- Covers the right drive wheel of a cleaning robot and keeps hands and feet off it.
- Datum: floor under the robot's middle; x left, y back, z up.
- Wheel: radius 80 about y 40, z 80. The tyre's outer face is at x −316, the hub cap at −322. It moves 13 mm down and 10 mm up.
- Front shell ends at y −12, rear skirt begins at y 216. The shell's lower edge is near z 97 here; below it the space is free for this cover. Both follow an oval, half width 332 and half length 422 at z 200. It draws in to 325 and 412 at z 354; carried on down to z 80 it widens to 335 and 429. The water tank is above z 356.
- Steel brackets with M5 threads: face at x −324, at (y 20, z 154) and (y 20, z 234); a third behind the skin at y 200, z 322.
- A 30 mm drain hose comes out from inside near z 270 and climbs the outside at y 28.
- Splashes, kicks, pallets. 1,000 a year.

This piece carries on the oval of its neighbours, but the oval draws in toward the back. At y 118 a plain oval skin would clear the tyre by only 5 mm. A swell in the side brings that to about 11 mm; higher up it grows to 22 mm. In front of the hub cap about 9 mm are free.

The lower edge drops to 20 mm over the wheel and rises to 180 mm at the rear skirt. The tyre runs only 9 to 16 mm behind the skin: under an edge at 62 mm the toe of a shoe fits in and can be run over, under one at 20 mm it doesn't. With the wheel 10 mm up, that still leaves 10 mm to the floor, so the edge can't come much lower. With the wheel 13 mm down, in a dip, 33 mm are open, and the toe of a thin shoe can still get in. A kick can press the edge against the tyre; the ABS bends that far and springs back. The low part ends at y 122, because the squeegee's fender roller swings in behind it as far as y 146, at z 78 to 94.

The cover guards the wheel's side only: a foot that comes in ahead of the low part or behind it still lies in the wheel's path. That takes steel guards on the chassis before and behind the tyre, and the lead engineer has to decide on them. At the top front a notch with a round corner, from 272 mm upward, lets the hose out and lets the cover come off without touching it.

Two bosses inside reach the bracket, so their screws don't pull the skin in. The third screw sits near the rear top corner. All heads are countersunk.

ABS at 3.5 mm takes kicks. Injection moulding gives the bosses and an edge that matches the shell's; the mould draws sideways, and the third screw's countersink, which looks another way, follows in a jig.

CAD program (build123d, mm):

```python
"""Right cover."""

import functools
import math
from build123d import *
from build123d.topology import SkipClean

CUT, KEEP = Mode.SUBTRACT, Mode.INTERSECT
SIDES = (-1, 1)  # right, left
UP = (0, 0, 1)
BACK = (0, 1, 0)
RIGHT = (-1, 0, 0)
LEFT = (1, 0, 0)
CLEAR = {3: 3.4, 4: 4.5, 5: 5.5, 6: 6.6, 8: 9}  # clearance holes, ISO 273


def level(z):
    """Sketch plane with x and y, at height z."""
    return Plane.XY.offset(z)


def along(x):
    """Sketch plane with y and z, at x; it extrudes to the left."""
    return Plane.YZ.offset(x)


def facing(at, way, x_dir=None):
    """A place whose z points along way."""
    way = Vector(way).normalized()
    return Location(Plane(origin=at, x_dir=x_dir or (BACK if abs(way.X) > 0.999 else Vector(LEFT) - way * way.X), z_dir=way))


def oblong(x0, x1, y0, y1, r=0):
    return [(x0, y0, r), (x1, y0, r), (x1, y1, r), (x0, y1, r)]


def rounded(before, corner, after, grow=0):
    """Start, middle and end of the round at a corner (u, v, radius), moved to the right of the way by grow."""
    p = Vector(*corner[:2])
    a, b = (p - Vector(*before[:2])).normalized(), (Vector(*after[:2]) - p).normalized()
    turn = math.atan2(a.cross(b).Z, a.dot(b))
    p += Vector(a.Y + b.Y, -a.X - b.X) * (grow / (1 + a.dot(b)))
    radius = max(corner[2] + grow * math.copysign(1, turn), 0.5) if len(corner) > 2 and corner[2] else 0
    leg = radius * abs(math.tan(turn / 2))
    return p - a * leg, p + (b - a).normalized() * (radius / math.cos(turn / 2) - radius) if leg else p, p + b * leg


def figure(corners, plane=Plane.XY, grow=0):
    """A sketch through corners (u, v) or (u, v, radius), larger all round by grow."""
    if sum(p[0] * q[1] - q[0] * p[1] for p, q in zip(corners, [*corners[1:], corners[0]])) < 0:
        corners = corners[::-1]
    rounds = [rounded(corners[k - 1], c, corners[(k + 1) % len(corners)], grow) for k, c in enumerate(corners)]
    edges = []
    for (start, middle, end), following in zip(rounds, [*rounds[1:], rounds[0]]):
        edges += [Edge.make_three_point_arc(start, middle, end)] if (end - start).length > 1e-6 else []
        edges += [Edge.make_line(end, following[0])] if (following[0] - end).length > 1e-6 else []
    return plane * Face(Wire(edges))


def slab(corners, plane, amount, mode=Mode.ADD, grow=0):
    extrude(figure(corners, plane, grow), amount, dir=plane.z_dir, mode=mode)


def block(x0, x1, y0, y1, z0, z1, r=0, mode=Mode.ADD):
    slab(oblong(*sorted((x0, x1)), *sorted((y0, y1)), r), level(z0), z1 - z0, mode)


def rod(at, way, d, length, end_d=None):
    """A cylinder, or a cone that ends at end_d, from a point along way."""
    plane = Plane(facing(at, way))
    return Solid.make_cone(d / 2, end_d / 2, length, plane) if end_d else Solid.make_cylinder(d / 2, length, plane)


def pegs(points, way, d, length, mode=Mode.ADD, end_d=None):
    add([rod(p, way, d, length, end_d) for p in points], mode=mode)


def countersink(at, way, m, depth):
    """The hole for an ISO 10642 screw whose head lies at a point."""
    head, bore = 1.12 * m, CLEAR[m] / 2
    return Solid.revolve(figure([(0, -3), (head + 3, -3), (bore, head - bore), (bore, depth), (0, depth)], Plane.XZ), 360, Axis.Z).moved(facing(at, way))


def countersinks(points, way, m, depth):
    add([countersink(p, way, m, depth) for p in points], mode=CUT)


def inward(place):
    """The way in which a screw at this place goes in."""
    return -place.z_axis.direction


FULLNESS = 2.15  # 2 would be an ellipse


def sculpted(build):
    """Marks a lofted shape: it is built once, and its curved faces and edges are left unmerged."""

    @functools.cache
    @functools.wraps(build)
    def built(*sizes):
        before, SkipClean.clean = SkipClean.clean, False
        try:
            return build(*sizes)
        finally:
            SkipClean.clean = before

    return built


def reach(angle, a, b, n=FULLNESS):
    """Radius of a full oval, at an angle from the nose."""
    return (abs(math.sin(angle) / a) ** n + abs(math.cos(angle) / b) ** n) ** (-1 / n)


def flank(y, a, b, n=FULLNESS):
    """Half width of a full oval at y."""
    return a * (1 - abs(y / b) ** n) ** (1 / n)


def normal(x, y, a, b):
    """The level outward direction at a point of a full oval."""
    return Vector(*(math.copysign(abs(v / s) ** (FULLNESS - 1) / s, v) for v, s in ((x, a), (y, b)))).normalized()


def oval(z, a, b, centre=0, n=FULLNESS):
    angles = [math.pi + math.tau * k / 32 for k in range(32)]
    points = [Vector(reach(t, a, b, n) * math.sin(t), centre - reach(t, a, b, n) * math.cos(t), z) for t in angles]
    return Wire([Edge.make_spline(points, periodic=True, parameters=list(range(33)))])


def barrel(rows, a, b, wall=0, centre=0, n=FULLNESS, ruled=True):
    """A loft of ovals through rows of (z, more width, more length), less a wall."""
    line = [(r[2], r[0]) for r in rows]
    line = [(2 * line[0][0] - line[1][0], 2 * line[0][1] - line[1][1]), *line, (2 * line[-1][0] - line[-2][0], 2 * line[-1][1] - line[-2][1])]
    moved = [rounded(*line[k : k + 3], -wall)[0] for k in range(len(rows))]
    return Solid.make_loft([oval(p.Y, a + r[1] + p.X - r[2], b + p.X, centre, n) for r, p in zip(rows, moved)], ruled)


def hollow(outer, room):
    """The wall between a body and a room that lies wholly inside it."""
    box = Solid.make_box(2000, 2000, 2000, Plane((-1000, -1000, -500)))
    parts = box.split(Compound([outer.shell(), room.shell()]), Keep.ALL)
    return min((p for p in parts if len(p.shells()) == 2), key=lambda p: p.bounding_box(optimal=False).diagonal)


def between(table, at, column=1):
    """Reads a table of rows on a straight line between its two nearest rows."""
    low, high = next((pair for pair in zip(table, table[1:]) if at <= pair[1][0]), table[-2:])
    return low[column] + (high[column] - low[column]) * (at - low[0]) / (high[0] - low[0])


HALF_W, HALF_L = 332, 418  # the barrel where it is widest
GROOVE_Y = 28
SHELL_WALL = 3.5
SKIRT = [(40, 3, 12), (124, 2, 10), (200, 0, 4), (300, -6, -5), (420, -8, -8), (580, -9, -9)]
SEAM_Y, REAR_SEAM_Y, GAP = -12, 216, 1
SKIRT_Z, SKIRT_TOP, SKIRT_BEVEL, FLAP_Z, REAR_SKIRT_Z = 95, 354, 12, 20, 180  # the raised squeegee swings under the rear skirt
SIDE_BRACKET_X = 324
BULGE = [(-20, -4), (40, 2), (100, 8), (160, 15), (220, 22), (270, 22), (310, 13), (370, 2)]  # the swell behind each wheel, by height
BULGE_Y = (20, REAR_SEAM_Y)
COVER_SCREWS = [(329, 20, 234), (332.5, 20, 154)]
SKIRT_SCREW_Z, SKIRT_LEAN = 322, 0.05
COVER_OUTLINE = [(SEAM_Y + GAP, SKIRT_TOP), (SEAM_Y + GAP, SKIRT_Z + 1.5), (-62, SKIRT_Z + 1), (-43, FLAP_Z, 12), (122, FLAP_Z, 12), (122, 62, 25), (172, 150, 25), (REAR_SEAM_Y - GAP, REAR_SKIRT_Z), (REAR_SEAM_Y - GAP, SKIRT_TOP)]  # low beside the wheel, to keep toes out; the squeegee's roller swings in behind
HOSE_NOTCH = oblong(GROOVE_Y - 41, GROOVE_Y + 26, 272, 400, 22)  # the drain hose comes out on the right
HAND_HOLE = oblong(4, 150, 252, 330, 18)  # the water filter and its valve are reached on the left
SKIRT_CROWN = [(SKIRT_TOP - SKIRT_BEVEL - 40, 33, 33), (SKIRT_TOP + 14, -33, -33)]


def cover_x(y, z, wall=0):
    part = min(max((y - BULGE_Y[0]) / (BULGE_Y[1] - BULGE_Y[0]), 0), 1)
    return flank(y, HALF_W + between(SKIRT, z, 1) - wall, HALF_L + between(SKIRT, z, 2) - wall) + between(BULGE, z) * math.sin(math.pi * part) ** 2


@sculpted
def cover_body(wall=0):
    sections = []
    for z, _ in BULGE:
        side = [Vector(cover_x(y, z, wall), y, z) for y in range(-80, 241, 20)]
        back = [side[-1], Vector(200, side[-1].Y, z), Vector(200, side[0].Y, z), side[0]]
        sections.append(Wire([Edge.make_spline(side, parameters=list(range(len(side)))), *(Edge.make_line(p, q) for p, q in zip(back, back[1:]))]))
    with BuildPart() as body:
        add(Solid.make_loft(sections))
        add(barrel([(0, 33, 33), *SKIRT_CROWN], HALF_W, HALF_L, wall), mode=KEEP)
        block(220 + wall, 400, -74 + wall, 234 - wall, 6 + wall, 362 - wall, mode=KEEP)
    return body.part


def skirt_screw(out, x=None, y=None):
    """The place of a screw's head near the top of the skirt, square to it."""
    a, b = HALF_W + between(SKIRT, SKIRT_SCREW_Z, 1) + out, HALF_L + between(SKIRT, SKIRT_SCREW_Z, 2) + out
    x, y = (x, flank(x, b, a)) if y is None else (math.copysign(flank(y, a, b), x), y)
    way = normal(x, y, a, b)
    return facing((x, y, SKIRT_SCREW_Z), way + Vector(0, 0, SKIRT_LEAN), Vector(UP) - way * SKIRT_LEAN)


COVER_REAR_SCREWS = [skirt_screw(0.15, side, 200) for side in SIDES]


@sculpted
def cover_blank():
    with BuildPart() as bosses:
        pegs([(SIDE_BRACKET_X, y, z) for x, y, z in COVER_SCREWS], LEFT, 11.5, 15, end_d=12.5)
        add(cover_body(SHELL_WALL / 2), mode=KEEP)
    with BuildPart() as cover:
        add(hollow(cover_body(), cover_body(SHELL_WALL)), clean=False)
        slab(COVER_OUTLINE, along(250), 120, KEEP)
        add(bosses.part)
        countersinks(COVER_SCREWS, RIGHT, 5, 12)
    return cover.part


@sculpted
def cover_moulding(side):
    with BuildPart() as cover:
        add(cover_blank() if side > 0 else cover_blank().mirror(Plane.YZ), clean=False)
        slab(HAND_HOLE if side > 0 else HOSE_NOTCH, along(side * 270), side * 100, CUT)
    return cover.part


@sculpted
def wheel_cover(side):
    with BuildPart() as cover:
        add(cover_moulding(side), clean=False)
        screw = COVER_REAR_SCREWS[side > 0]
        countersinks([screw.position], inward(screw), 5, 8)
    return cover.part


result = wheel_cover(-1)
```
